At the hot end of a vortex tube the air still spins fast. This part straightens it just before the outlet valve, without blocking the way.

It sits inside the tube, flush with the tube's end or just below. The bore is 11 mm and the outside at the end is 12.6 mm. One side of the end has a notch, 3 mm wide and 3 mm deep, right through the wall. The valve's flat floor lies 1 mm beyond the end, inside a 13 mm bore.

The part must not turn, rattle or creep down the tube. It goes in by hand from the end. Air reaches 130 °C and may be damp. 1,500 a year.

A cross of thin leaves stops rotation and leaves most of the bore open. It is one laser-cut strip of stainless 304, 0.4 mm thick and 12 mm wide, folded with ten bends into three closed arms and one open arm. No welding is needed. The inside radius is one thickness, and short flats between the bends give the tools something to hold.

Free, the cross measures 11.2 mm, so it springs against the 11 mm bore and does not rattle.

The two free ends carry ears 0.8 mm long and 3 mm high. They span 2.4 mm and lie in the notch with 0.3 mm each side, which stops both turning and creeping down. Their corners reach 6.4 mm from the axis, inside the valve's 6.5. If the cross lifts, the valve's floor stops it after 1 mm, with the ears still 2 mm deep in the notch.

The model, in FreeCAD:

```python
"""Brake. Heights count from its lower edge; the tube's end is at 12 mm, with the valve above it."""

import FreeCAD as App
import Part
from FreeCAD import Vector
from math import sqrt

HOT_BORE = 11
BRAKE_T, BRAKE_H, BRAKE_BEND, BRAKE_HALF, BRAKE_D = 0.4, 12, 0.4, 1, HOT_BORE + 0.2
EAR_L = 0.8
EAR_H = 3
BRAKE_FOLD = BRAKE_BEND + BRAKE_T / 2
BRAKE_ARM = BRAKE_FOLD + sqrt((BRAKE_D / 2 - BRAKE_BEND - BRAKE_T) ** 2 - (BRAKE_HALF - BRAKE_FOLD) ** 2)
BRAKE_END = sqrt((BRAKE_D / 2) ** 2 - (BRAKE_HALF + BRAKE_T / 2) ** 2)


def brake_corners():
    """The corners of the strip's middle line, from one end round three closed arms to the other."""
    arm = [Vector(BRAKE_HALF, BRAKE_HALF, 0), Vector(BRAKE_HALF, BRAKE_ARM, 0), Vector(-BRAKE_HALF, BRAKE_ARM, 0)]
    folds = [App.Rotation(Vector(0, 0, 1), turn).multVec(corner) for turn in (0, 90, 180) for corner in arm]
    return [
        Vector(BRAKE_END, BRAKE_HALF, 0),
        *folds,
        Vector(BRAKE_HALF, -BRAKE_HALF, 0),
        Vector(BRAKE_END, -BRAKE_HALF, 0),
    ]


def fillet_polyline(corners, radius):
    """A wire through the corners, with each right-angled corner rounded."""
    edges = []
    start = corners[0]
    for before, corner, after in zip(corners, corners[1:], corners[2:]):
        back = (before - corner).normalize() * radius
        ahead = (after - corner).normalize() * radius
        middle = corner + (back + ahead) * (1 - sqrt(0.5))
        edges.append(Part.LineSegment(start, corner + back).toShape())
        edges.append(Part.Arc(corner + back, middle, corner + ahead).toShape())
        start = corner + ahead
    edges.append(Part.LineSegment(start, corners[-1]).toShape())
    return Part.Wire(edges)


path = fillet_polyline(brake_corners(), BRAKE_FOLD)
low, high = BRAKE_HALF - BRAKE_T / 2, BRAKE_HALF + BRAKE_T / 2
profile = Part.makePolygon([
    Vector(BRAKE_END, low, 0),
    Vector(BRAKE_END, high, 0),
    Vector(BRAKE_END, high, BRAKE_H),
    Vector(BRAKE_END, low, BRAKE_H),
    Vector(BRAKE_END, low, 0),
])
strip = path.makePipeShell([profile], True, False)
ears = [
    Part.makeBox(EAR_L, BRAKE_T, EAR_H, Vector(BRAKE_END, y - BRAKE_T / 2, BRAKE_H - EAR_H))
    for y in (BRAKE_HALF, -BRAKE_HALF)
]
brake = strip.fuse(ears).removeSplitter()

result = brake
Part.show(result)
```
